- Joins a steel mailbox to the top of its post.
- Below: a 101.6 mm square aluminium tube, welded on centrally. Its far end is welded to a ground plate, and its inside must breathe and drain while the post is washed and oven coated.
- Above: the box's flat floor, held by four M10 or 3/8 in bolts on 101.6 × 254 mm, centred on the tube. Nuts go on from below.
- The floor's turned-down flanges leave a flat of about 296 × 478 mm. Drains at ±130, ±221 mm from the centre must stay open.
- The box's side walls run parallel to the 254 mm spacing, 155 mm either side of the centre. They should be supported as near as practical.
- Worst load, in a side gust: 830 N down on one long edge.
- Outdoors, with road salt. 1,500 a year.

The walls bring the load down 155 mm from the centre, while the tube ends at 51. The plate bridges most of that: it is 254 mm wide, so the floor overhangs it by only 28 mm a side. Its length of 312 leaves 29 mm beyond each bolt centre and stops short of the drains.

It is 6061-T6 aluminium, which welds to the tube, 8 mm thick. With 830 N on the edge, 76 mm from the tube, the moment is 63 N m. If only a strip as wide as the tube carries it, stress is 63,000 / (101.6 × 8² / 6) = 58 MPa, under the 100 or so that this alloy keeps beside a weld.

Laser cutting suits a flat plate with 11 mm holes, wider than the plate is thick. A 19 mm hole in the middle vents the tube. Corners have an 8 mm radius. The plate is coated together with the post.

CAD program (FreeCAD, mm):

```python
"""Top plate."""

import FreeCAD as App
import Part
from FreeCAD import Vector

PLATE_L = 312
PLATE_R = 8
TOP_W, TOP_T, VENT_D = 254, 8, 19  # the top plate carries the floor close to the walls
BOLT_X, BOLT_Y = 101.6, 254  # the 4 x 10 inch mailbox post pattern, at the ground and under the box
BOLT_HOLE = 11  # for M10 or 3/8 inch bolts
width = TOP_W
t = TOP_T
hole = BOLT_HOLE

plate = Part.makeBox(width, PLATE_L, t, Vector(-width / 2, -PLATE_L / 2, 0))
upright = [
    e for e in plate.Edges
    if abs(e.Vertexes[0].Z - e.Vertexes[1].Z) > t / 2
]
plate = plate.makeFillet(PLATE_R, upright)

bolt_holes = [
    Part.makeCylinder(hole / 2, t, Vector(x, y, 0))
    for x in (-BOLT_X / 2, BOLT_X / 2)
    for y in (-BOLT_Y / 2, BOLT_Y / 2)
]
vent = Part.makeCylinder(VENT_D / 2, t)

result = plate.cut(bolt_holes + [vent])
Part.show(result)
```
